A small robot's rear castor has to give by 3 mm when it meets a step in the floor. Please design the swinging arm that carries it.

Datum: centre of the castor's top plate, on its upper face; Y across the robot, Z up, mm.
- Castor: plate 45 x 45, four M4 on a 35 mm square, bolted from below.
- Pivot: a pin of 8 along X at y = 54, z = −14, in two flanged bushes, 10 outside, flanges 1 thick. They run between bracket cheeks 64.4 apart. The bracket's floor is 15 below the pin.
- Spring: 19 outside, at y = −52, pressing down with 18 to 25 N round a fixed upright rod of 8. Rubber buffers of 15 stop the arm below and above, 6.5 mm of travel apart.

The castor pushes up with 150 N at worst, with the arm on its upper buffer. Dusty indoor floors. 3,000 a year.

At the upper stop the arm is a beam of 106 mm between pin and buffer, loaded 54 from the pin. Buffer and spring together take 150 × 54/106 = 76 N, 25 N of it the spring, so the bending under the castor is 76 N × 52 mm = 4 N m. A flat web 52 wide and 2 thick sees 115 MPa. I take S355, which leaves a factor of about three, laser cut, bent and zinc plated.

Two ears fold down at the pivot end and reach the low pin without a second piece. They stand 62 apart outside, which leaves 0.2 mm of play at each bush flange. Their seats are reamed in line after bending, because bending would spoil the alignment of holes cut flat. The ears end 10 below the pin and clear the bracket's floor by 5.

The spring's rod passes a slot of 13 x 9, longer along the arm because the arm tilts about the rod. Beyond the castor the web tapers to 24, as the moment falls towards the spring.

The model, in CadQuery:

```python
"""Castor arm. Origin: on its top, over the castor."""

import cadquery as cq

SHEET = 2
BEND_R = 2
CLINCH = {3: (4.2, 6.3), 4: (5.4, 7.9), 5: (6.4, 8.7)}  # hole, body
CASTOR_H = 55
CASTOR_PLATE = 45
CASTOR_HOLES = 35
CHASSIS_SAG = 1  # the chassis sinks so far between the tyres under the robot's own weight; the castors are seated that much higher, so that the tyres carry it
CASTOR_Z = CASTOR_H + CHASSIS_SAG
PIVOT_Y, PIVOT_Z, EAR_R, SPRING_Y = 54, CASTOR_Z - 14, 10, -52
SWING_W = 62
SWING_TIP = -67
GUIDE_D = 8
BUSH_D = 10


def channel(width, length, height, sheet=SHEET, bend=BEND_R):
    """A bent U along Y, open downward, whose back lies on z = 0."""
    outer = (
        cq.Workplane("XY", origin=(0, 0, -height))
        .box(width, length, height, centered=(True, True, False))
        .edges("|Y and >Z").fillet(bend + sheet)
    )
    inner = (
        cq.Workplane("XY", origin=(0, 0, -height))
        .box(width - 2 * sheet, length, height - sheet, centered=(True, True, False))
        .edges("|Y and >Z").fillet(bend)
    )
    return outer.cut(inner)


eye = PIVOT_Z - CASTOR_Z - SHEET
half = SWING_W / 2 - SHEET - BEND_R - 1

ears = (
    channel(SWING_W, 2 * EAR_R, EAR_R - eye)
    .edges("|X and <Z").fillet(EAR_R - 3)
    .translate((0, PIVOT_Y, 0))
)
plate = (
    cq.Workplane("XY")
    .polyline([
        (half, PIVOT_Y), (-half, PIVOT_Y), (-half, -CASTOR_PLATE / 2 - 3),
        (-12, SWING_TIP), (12, SWING_TIP), (half, -CASTOR_PLATE / 2 - 3),
    ])
    .close()
    .extrude(-SHEET)
    .edges("|Z").edges(">>Y[1]").fillet(10)
    .edges("|Z and <Y").fillet(6)
)
bush = cq.Workplane("YZ").center(PIVOT_Y, eye).circle(BUSH_D / 2).extrude(SWING_W, both=True)

arm = (
    ears.union(plate)
    .cut(bush)
    .faces(">Z").workplane(origin=(0, 0, 0))
    .rarray(CASTOR_HOLES, CASTOR_HOLES, 2, 2)
    .hole(CLINCH[4][0])
    .faces(">Z").workplane(origin=(0, 0, 0))
    .center(0, SPRING_Y - 1)
    .slot2D(GUIDE_D + 5, GUIDE_D + 1, 90)
    .cutBlind(-SHEET)
)

result = arm
```
